- Takes a trailer strap at one corner of a 175 kg mower.
- It joins the outward face of a vertical post, a 30 mm square steel tube with a 2 mm wall, with at least 80 mm of free height.
- It may reach 100 mm out from that face.
- Straps are 35 mm wide and are threaded through or hooked in.
- Braking at 0.8 g, shared by two eyes with straps at 45 degrees, pulls 1 kN in each. Cornering at 0.5 g pulls 430 N sideways.
- Used daily, outdoors, with gloves on.
- 2,000 a year.

A 35 mm strap needs a wide opening with rounded edges. I cut a frame from 6 mm S235 plate by laser: 72 mm high, reaching 76 mm from the post, with a 44 mm square window. The strap passes through with 9 mm to spare. Pulled tight, its edges ride up a little in the rounded corners.

The outer bar is 15 mm deep. Taken as a simple beam over 44 mm, 1 kN at its middle gives 11 N m and 49 MPa. The sideways pull is harder, because it bends the plate the thin way. At the window's root the two 14 mm legs carry 430 N × 44 mm = 19 N m, which is 113 MPa, about half of yield.

The full 72 mm edge is welded upright along the middle of the post's face, with a 3 mm fillet on each side. The sideways pull is hardest on the tube's 2 mm wall there. It turns the eye with 430 N × 61 mm = 26 N m, which the tube's side walls, 28 mm apart, take as 940 N each. That bends the 8 mm of wall beside each weld with 7.5 N m, which over 72 mm is 156 MPa, two thirds of yield. Braking is harder on the wall. A strap running down at 45 degrees pulls 710 N outward and 710 N down, and the downward part tips the eye with 710 N × 61 mm = 43 N m. At the weld's upper end the two add up to 60 N per mm. With the tube's corners taken as hinges that is 360 MPa, over the 235 MPa of yield. The wall won't give way, because yielded right through it holds 59 N per mm, and the whole weld then resists 74 N m. But a hard stop may dent it at that end. Still to do: pull an eye on a finished post with 1 kN, 45 degrees down. If the face stays dented, the posts need a 3 mm wall, which brings the 360 MPa down to 150 MPa. Outer corners have a 12 mm radius and the window's corners 9 mm. Tumbling takes the sharp edge off before welding, so the strap isn't cut, and the eye is powder-coated with the guard.

CAD program (FreeCAD, mm):

```python
"""Tie down eye."""

import FreeCAD as App
import Part
from FreeCAD import Vector

EYE_T = 6


def edges_along_x(shape):
    """The straight edges that run through the thickness of a box."""
    return [e for e in shape.Edges if e.BoundBox.XLength > EYE_T / 2]


eye = Part.makeBox(EYE_T, 76, 72, Vector(-EYE_T / 2, 0, -36))
eye = eye.makeFillet(12, [e for e in edges_along_x(eye) if e.CenterOfMass.y > 75])

window = Part.makeBox(EYE_T, 44, 44, Vector(-EYE_T / 2, 39 - 22, -22))
window = window.makeFillet(9, edges_along_x(window))

result = eye.cut(window)
Part.show(result)
```
